We need the post of a toy street lamp, 3,000 a year. It holds a lamp head out to the left, over the road. All sizes are from the middle of its foot on the deck.

The head is built on a 3 mm plate that lies across the post's plane and rises outwards at 8 degrees. Plate and post slide into each other end to end; the plate has a notch 5 mm deep, and its bottom meets the post at 39.7 left and 108.7 up. The whole head weighs up to 15 g, centred 35 mm beyond that point. Two leads come back from it and must pass to the rear of the post with their plugs, 10 x 6 mm.

The deck is 3 mm thick and has two slots for the post, 7 x 2.96 mm at 23 pitch. A 3 mm cross plate steadies the foot from front to back and needs a notch 6 high. Pupils fit everything by hand.

The head's 0.15 N acts about 75 mm from the post's middle, only 11 N mm, so looks and joints decide the shape more than strength. Post and arm are one laser-cut piece of 3 mm plywood, which leaves a single joint, at the lamp.

That joint is a slot 2.96 mm wide, tilted 8 degrees, which runs about 5 mm in from the arm's end. With the plate's own 5 mm notch it makes a half-lap that grips both sheets and sets the angle without a gauge. The arm's end is about 29 mm deep, so there is wood above and below the slot. Its edges are curved.

The post is 17 wide. An opening of 10.5 x 15.5, centred 99 up, passes the plugs one after the other. At the foot it flares to 30 mm, with two tabs 7.04 long at 23 pitch and a 2.96 x 6 notch for the cross plate.

The model, in FreeCAD:

```python
"""Street post, drawn flat: y is up from the deck, and z runs from its rear face to its front."""

import math

import FreeCAD as App
import Part
from FreeCAD import Vector

T = 3.0  # set to the measured thickness of each batch of sheet
GRIP = 0.04  # a tab is so much longer than its slot, so that a thumb seats it
SLOT = T - GRIP  # width of the slots and laps that hold a post upright
TAB, TAB_PITCH = 7, 23
FLARE = 13
HALF_LAP = 6
STREET_WIDTH, STREET_HEIGHT = 17, 111
STREET_ARM = [(-14, 112, 90), (-45.5, 123.5, 6), (-44, 94.5, 6), (-26, 96.5, 60), (-STREET_WIDTH / 2, 94.5, 9)]
STREET_EYE = (-1, 99, 10.5, 15.5)
LAMP_ROOT, LAMP_TILT, LAMP_LAP = (-39.7, 108.7), 8, 5
FOOT = (TAB_PITCH + TAB + GRIP) / 2
ARCH = (TAB_PITCH - TAB - GRIP) / 2


def spot(x, y, turn=0, z=0):
    return App.Placement(Vector(x, y, z), App.Rotation(Vector(0, 0, 1), turn))


def outline(corners):
    """A face through corners (x, y) or (x, y, radius)."""
    points = [Vector(c[0], c[1], 0) for c in corners]
    bends = []  # the points of each corner: one if sharp, three along the arc if round
    for i, (x, y, *radius) in enumerate(corners):
        p = points[i]
        if not radius:
            bends.append([p])
            continue
        r = radius[0]
        back = (points[i - 1] - p).normalize()
        ahead = (points[(i + 1) % len(points)] - p).normalize()
        half = back.getAngle(ahead) / 2
        reach = r / math.tan(half)
        middle = p + (back + ahead).normalize() * (r / math.sin(half) - r)
        bends.append([p + back * reach, middle, p + ahead * reach])
    edges = []
    for i, bend in enumerate(bends):
        edges.append(Part.LineSegment(bends[i - 1][-1], bend[0]).toShape())
        if len(bend) == 3:
            edges.append(Part.Arc(*bend).toShape())
    return Part.Face(Part.Wire(edges))


def foot(lap=True):
    """Right half of the post's foot: the half-lap for the cross plate, and a tab."""
    return [(SLOT / 2, HALF_LAP), (SLOT / 2, 0)] * lap + [(ARCH, 0), (ARCH, -T), (FOOT, -T, 0.5), (FOOT, 0)]


def post_foot(width):
    """The flared foot, from the post's left edge round to its right."""
    half = foot() + [(width / 2, FLARE)]
    return [(-x, *rest) for x, *rest in reversed(half)] + half


post = outline(
    post_foot(STREET_WIDTH) + [(STREET_WIDTH / 2, STREET_HEIGHT, 4)] + STREET_ARM
).extrude(Vector(0, 0, T))

x, y, width, height = STREET_EYE
eye = Part.makeBox(width, height, T, Vector(x - width / 2, y - height / 2, 0))

lamp_slot = Part.makeBox(2 * LAMP_LAP, SLOT, T, Vector(-2 * LAMP_LAP, -SLOT / 2, 0))
lamp_slot = lamp_slot.transformed(spot(*LAMP_ROOT, -LAMP_TILT).toMatrix())

result = post.cut(eye).cut(lamp_slot)
Part.show(result)
```
